The central link of a prosthetic knee swings on two of these axles, 4,000 a year, each fixed in an eye of the link 10.20 mm in diameter and 15.84 mm wide. On both sides of the eye, from 10.1 to 20.1 mm from the middle, full-complement needle cups for a 10 mm shaft run directly on the axle, an O-ring for 10 mm seals each of them toward the link, and flat caps close the bores 20.1 mm out. The axle has to go in from one side, through a cheek's empty bore, without scraping its running surfaces, and it bears about 7.5 kN at the middle when the wearer kneels.

If the axle had one diameter, a running surface would have to be forced through the tight eye. So it is stepped: only the middle 15.84 mm is ground to 10.23 mm and grips the eye with 0.03 mm of interference, while the races at 9.99 mm pass through freely. A chamfer at each end of the seat starts the press.

It is turned in 100Cr6, hardened to 60 HRC for the needles, and ground on seat and races in one plunge, which keeps them concentric. At 39.5 mm long it stays 0.35 mm clear of each cap.

Kneeling puts 3.75 kN on each cup, 7.2 mm outside the link's face: 27 N m, or about 290 MPa at the step. That leaves room for a 5 mm bore right through, which takes off some 6 g and costs only 6 % of the bending strength.

The model, in CadQuery:

```python
"""Rear axle."""

import cadquery as cq

SLOT = 9.5  # half the width between the cheeks on both sides of the link
AXLE_D, AXLE_PLAY = 10, 0.01  # h6 for the needles
THRUST_THICK = 1.5
THRUST_PLAY = 0.08
LEAD_IN, END_CHAMFER = 0.3, 0.5
REAR_END_HALF = SLOT - THRUST_THICK - THRUST_PLAY
REAR_AXLE_LENGTH, REAR_AXLE_BORE = 39.5, 5
REAR_EYE_D, PRESS = 10.2, 0.03  # only the axle's thicker middle is pressed into the eye, flush; its races pass through freely


def make_rear_axle():
    bore, race, seat, end = REAR_AXLE_BORE / 2, (AXLE_D - AXLE_PLAY) / 2, (REAR_EYE_D + PRESS) / 2, REAR_AXLE_LENGTH / 2
    return (
        cq.Workplane("XZ")
        .polyline([(bore, 0), (seat, 0), (seat, REAR_END_HALF - END_CHAMFER), (race, REAR_END_HALF), (race, end - END_CHAMFER), (race - LEAD_IN, end), (bore, end)])
        .close()
        .revolve(360, (0, 0, 0), (0, 1, 0))
        .mirror("XY", union=True)
    )


result = make_rear_axle()
```
